Around a fixed hood in a servo turns this compound gear, greased, at up to 1,230 rpm and with 58 mN·m at stall; 50,000 are needed yearly, for damp air up to 50 °C. Its 1.99 mm pin rises from a 4.6 mm tower whose top is height 0, the hood below -2.3 mm tapers by 1° a side from 7.4 mm across at its foot, at -5.6 mm, and an upper thrust face lies at +5 mm. Both mates turn on one axis 9 mm away: a 13-tooth pinion (module 0.3, 20°, shift +0.3) from -4.3 to -1.95 mm, standing on a wheel that must be cleared, and a 33-tooth wheel (module 0.4, 25°, shift -0.25) from 2.4 to 4.9 mm, with a 7.3 mm gear between them; the case allows 8 mm radius.

The hood stands in the middle of this gear, so the gear becomes a cup: a 47-tooth wheel at the rim, a 1 mm roof and a 12-tooth pinion on top. I mould it in acetal, which runs well on a steel pin and hardly swells in damp air.

The cup's bore is 7.9 mm, about 0.28 mm clear of the hood all round. Its 1 mm wall ends at 4.95 mm radius and passes the 7.3 mm gear beside it with 0.4 mm to spare.

Only the part above the tower can bear on the pin. Bringing the pinion up to the thrust face makes that bore 4.8 mm long. With 0.03 mm of play the rim can still rock by about 0.05 mm, which I accept.

At stall the pinion carries 58 / 2.4 = 24 N over 2.5 mm of face, about 48 MPa at the roots. Its 25° pressure angle keeps 12 teeth free of undercut.

CAD program (CadQuery, mm):

```python
"""Second gear. A cup that covers the hood, with its wheel at the rim and its pinion on top.

Origin on the axis, in the rim's lower face, 3.8 mm below the top of the tower.
"""

import math
import cadquery as cq


class Spur:
    def __init__(self, module, pressure, shift, thinning, teeth, face):
        self.module = module
        self.pressure = pressure
        self.shift = shift
        self.thinning = thinning
        self.teeth = teeth
        self.face = face


def gear_pair(form, pinion, wheel, sunk=0, thinner=0):
    """Pinion and wheel of one stage, each from (teeth, face width). The wheel's teeth lie deeper (sunk), or are thinner, by so many modules."""
    module, pressure, shift, thinning = form
    return Spur(*form, *pinion), Spur(module, pressure, -shift - sunk, thinning + thinner, *wheel)


UPPER_SEAM = 24
BOSS_DRAFT = 1
END_FLOAT = 0.1
BLEND_R = 0.3
TOWER_Z = 29.6
THRUST_PAD_H = 0.2
MOTOR_PINION, FIRST_WHEEL = gear_pair((0.3, 20, 0.3, 0.08), (14, 2), (46, 1), sunk=0.12)
FIRST_PINION, SECOND_WHEEL = gear_pair((0.3, 20, 0.3, 0.05), (13, 2.35), (47, 1.6), thinner=0.05)
SECOND_PINION, THIRD_WHEEL = gear_pair((0.4, 25, 0.25, 0.02), (12, 3.8), (33, 2.5), thinner=0.06)
GEAR_GAP = 0.5  # between faces that overlap; 0.25 is left with both gears at the ends of their float
CUP_BORE = 7.9
CUP_WALL = 1
GEAR_BORE = 2.02
BORE_CHAMFER = 0.1


def level(z):
    return cq.Workplane("XY", origin=(0, 0, z))


def tip_radius(gear):
    return gear.module * (gear.teeth / 2 + 1 + gear.shift)


def polar(radius, degrees):
    return radius * math.cos(math.radians(degrees)), radius * math.sin(math.radians(degrees))


FIRST_Z = UPPER_SEAM + THRUST_PAD_H + END_FLOAT
SECOND_Z = FIRST_Z + FIRST_WHEEL.face + GEAR_GAP
CUP_DEPTH = TOWER_Z + END_FLOAT - SECOND_Z
SECOND_H = CUP_DEPTH + CUP_WALL + SECOND_PINION.face


def spur_outline(plane, gear):
    """Involute teeth with a full round root; one tooth points along +X."""
    m, z, pressure = gear.module, gear.teeth, math.radians(gear.pressure)
    base, tip, root = m * z / 2 * math.cos(pressure), tip_radius(gear), m * (z / 2 - 1.25 + gear.shift)
    foot = root + 0.22 * m
    start = max(base, foot)

    def half_angle(radius):
        roll = math.acos(min(base / radius, 1))
        at_pitch = (math.pi / 2 + 2 * gear.shift * math.tan(pressure) - gear.thinning) / z
        return math.degrees(at_pitch + math.tan(pressure) - pressure - math.tan(roll) + roll)

    radii = [start + (tip - start) * (i / 4) ** 1.5 for i in range(5)]
    pitch = 360 / z
    outline = plane.moveTo(*polar(foot, -half_angle(start)))
    for k in range(z):
        middle = k * pitch
        rising, falling = ([polar(r, middle + side * half_angle(r)) for r in radii] for side in (-1, 1))
        if start > foot:
            outline = outline.lineTo(*rising[0])
        outline = (
            outline.spline(rising[1:], includeCurrent=True)
            .threePointArc(polar(tip, middle), falling[-1])
            .spline(falling[-2::-1], includeCurrent=True)
        )
        if start > foot:
            outline = outline.lineTo(*polar(foot, middle + half_angle(start)))
        outline = outline.threePointArc(polar(root, middle + pitch / 2), polar(foot, middle + pitch - half_angle(start)))
    return outline.close()


def running_bore(d, bottom, top):
    """The hollow of a gear's bore, with a lead-in at each end."""
    r, mouth = d / 2, d / 2 + BORE_CHAMFER
    return (
        cq.Workplane("XZ")
        .polyline([(0, bottom), (mouth, bottom), (r, bottom + BORE_CHAMFER), (r, top - BORE_CHAMFER), (mouth, top), (0, top)])
        .close()
        .revolve(360, (0, 0, 0), (0, 1, 0))
    )


wheel = spur_outline(level(0), SECOND_WHEEL).extrude(SECOND_WHEEL.face)
cup = (
    level(SECOND_WHEEL.face)
    .circle(CUP_BORE / 2 + CUP_WALL)
    .extrude(CUP_DEPTH + CUP_WALL - SECOND_WHEEL.face, taper=BOSS_DRAFT)
    .faces(">Z")
    .edges()
    .fillet(CUP_WALL)
)
pinion = spur_outline(level(CUP_DEPTH + CUP_WALL), SECOND_PINION).extrude(SECOND_PINION.face)
hollow = (
    level(0)
    .circle(CUP_BORE / 2)
    .extrude(CUP_DEPTH, taper=BOSS_DRAFT)
    .faces(">Z")
    .edges()
    .fillet(BLEND_R)
)

result = (
    wheel.union(cup)
    .union(pinion)
    .cut(hollow)
    .cut(running_bore(GEAR_BORE, CUP_DEPTH, SECOND_H))
)
```
